Needed: 4,000 rods a year for an air slide in which each rod guides the moving body, holds a piston and brings in the air. The rod itself stands still. Positions are from its middle.
- Ends: 14 H7 seats, 14.5 mm deep, with floors 288 mm apart, each with a 10.5 mm hole for fitting or plug; an M6 set screw with a 4 mm point presses at ±137.5 mm, both from the same side
- Two 14 H7 bronze bushes run on it, 130 mm apart, over 100 mm; at a blow they push 107 N each, in opposite directions
- Rubber seals slide on over the ends
- Piston: 12 mm long, at the middle, thrust 505 N either way
- Air: R1/8 taper fitting in one end, entering 5 mm, and a plug in the other, entering 6.5 mm; the shop cuts parallel pipe threads
- Air leaves on one side of the piston only. At the stroke's end a cover's nose stands 8.7 mm from the middle, its bore open for 1.3 mm

The air fitting decides the rod's form: a tube, threaded Rp1/8 for 8 mm at both ends. That leaves 2.1 mm of wall in a 14 mm rod, and 1.6 mm under the flats. C45 drawn tube with a 4.76 mm bore saves deep drilling. It is turned, ground to 13.95 mm, then hard chromed and polished to run in the bushes.

Bending peaks near 6 N m. Over a section modulus of 263 mm³ that is 23 MPa, or about 70 MPa if trebled at the edge of the air hole.

The piston sits between two retaining rings in grooves only 0.3 mm deep, which spare the wall. At 505 N the groove's shoulder sees about 41 MPa.

A 3 mm air hole lies 9.5 mm from the middle, where it stays partly open at the end of the stroke. With both ends alike, the same rod turned round feeds the other side.

Flats 0.5 mm deep take the set screws, whose chamfer bears on the outer shoulder and holds the rod on its floor. The flats' inner ends are rounded and the rod's ends tapered, so the seals slide on uncut.

CAD program (CadQuery, mm):

```python
"""Piston rod. Along z about its middle. The air hole lies on the +z side of the piston; the second rod is turned end for end."""

import math
import cadquery as cq

STROKE = 100
END_GAP = 1  # between housing and plate at each end of the full stroke
MOUTH = 0.3  # chamfer of the holes
RP_1_8 = (9.728, 0.907, 8.6)
PORT_THREAD = 8  # with its run-out
PORT_DEPTH = 9.5  # with a flat floor
LEAD_IN = 30  # angle of the chamfers that seals pass
HOUSING_L = 157
PLATE_T = 16
SEAT_LIP = 1.5  # floor of each rod's seat: the rods stop on it, and so set the plates' distance and hold them square
ROD = 14
ROD_D = ROD - 0.05  # ground; with 0.01 of polished hard chrome it is f7, and has 0.03 of play in the bushes
ROD_BORE = 4.76  # 9/16 x 3/16 inch drawn tube
SPAN = HOUSING_L + STROKE + 2 * END_GAP
OVER_PLATES = SPAN + 2 * PLATE_T
PLATE_X = (SPAN + PLATE_T) / 2  # middle of a plate, with its mounting holes and set screws
ROD_L = OVER_PLATES - 2 * SEAT_LIP
ROD_LEAD = 0.6
SET_SCREW_POINT = 4  # ISO 4026 M6
FLAT_DEPTH = 0.5  # the flats at both ends lie in line and clock the rod
FLAT_W = SET_SCREW_POINT + 2 * FLAT_DEPTH  # the screw's chamfer bears on the flat's outer shoulder, and keeps the rod on the floor of its seat
FLAT_RUN_OUT = 12.7  # diameter of the flat's round inner end, which the seals climb as they go on
AIR_HOLE = 3
AIR_HOLE_AT = 9.5  # from the rod's middle
PISTON_L = 12
PISTON_PLAY = 0.1  # between its retainers; the stop bolts, not the pistons, set the ends of the stroke
ROD_CLIP = dict(t=1, lug=3.5, b=2.1, hole=1.7, groove=13.4, slot=1.1, gap=3.3)  # DIN 471 14 x 1
RETAINER_AT = (PISTON_L + PISTON_PLAY) / 2  # from the rod's middle
SIDES = (-1, 1)


def lead(radial):
    """Length of a seal's lead-in that rises by so much."""
    return radial / math.tan(math.radians(LEAD_IN))


r, end = ROD_D / 2, ROD_L / 2
clip = RETAINER_AT + ROD_CLIP["t"]
thread_r, drill_r = RP_1_8[0] / 2, RP_1_8[2] / 2
port = [(thread_r + MOUTH, end), (thread_r, end - MOUTH), (thread_r, end - PORT_THREAD), (drill_r, end - PORT_THREAD),
        (drill_r, end - PORT_DEPTH), (ROD_BORE / 2, end - PORT_DEPTH)]
half = [(r, clip - ROD_CLIP["slot"]), (ROD_CLIP["groove"] / 2, clip - ROD_CLIP["slot"]), (ROD_CLIP["groove"] / 2, clip), (r, clip),
        (r, end - lead(ROD_LEAD)), (r - ROD_LEAD, end), *port]

flats = (
    cq.Workplane("YZ")
    .pushPoints([(-r, s * PLATE_X) for s in SIDES])
    .rect(2 * FLAT_DEPTH, FLAT_W)
    .extrude(ROD / 2, both=True)
)
run_outs = (
    cq.Workplane("YZ")
    .pushPoints([(FLAT_DEPTH - r - FLAT_RUN_OUT / 2, s * (PLATE_X - FLAT_W / 2)) for s in SIDES])
    .circle(FLAT_RUN_OUT / 2)
    .extrude(ROD / 2, both=True)
)
air_hole = cq.Workplane("XZ", origin=(0, 0, AIR_HOLE_AT)).circle(AIR_HOLE / 2).extrude(r)

rod = (
    cq.Workplane("XZ")
    .polyline([(x, -z) for x, z in reversed(half)] + half)
    .close()
    .revolve(360, (0, 0, 0), (0, 1, 0))
    .cut(flats)
    .cut(run_outs)
    .cut(air_hole)
)

result = rod
```
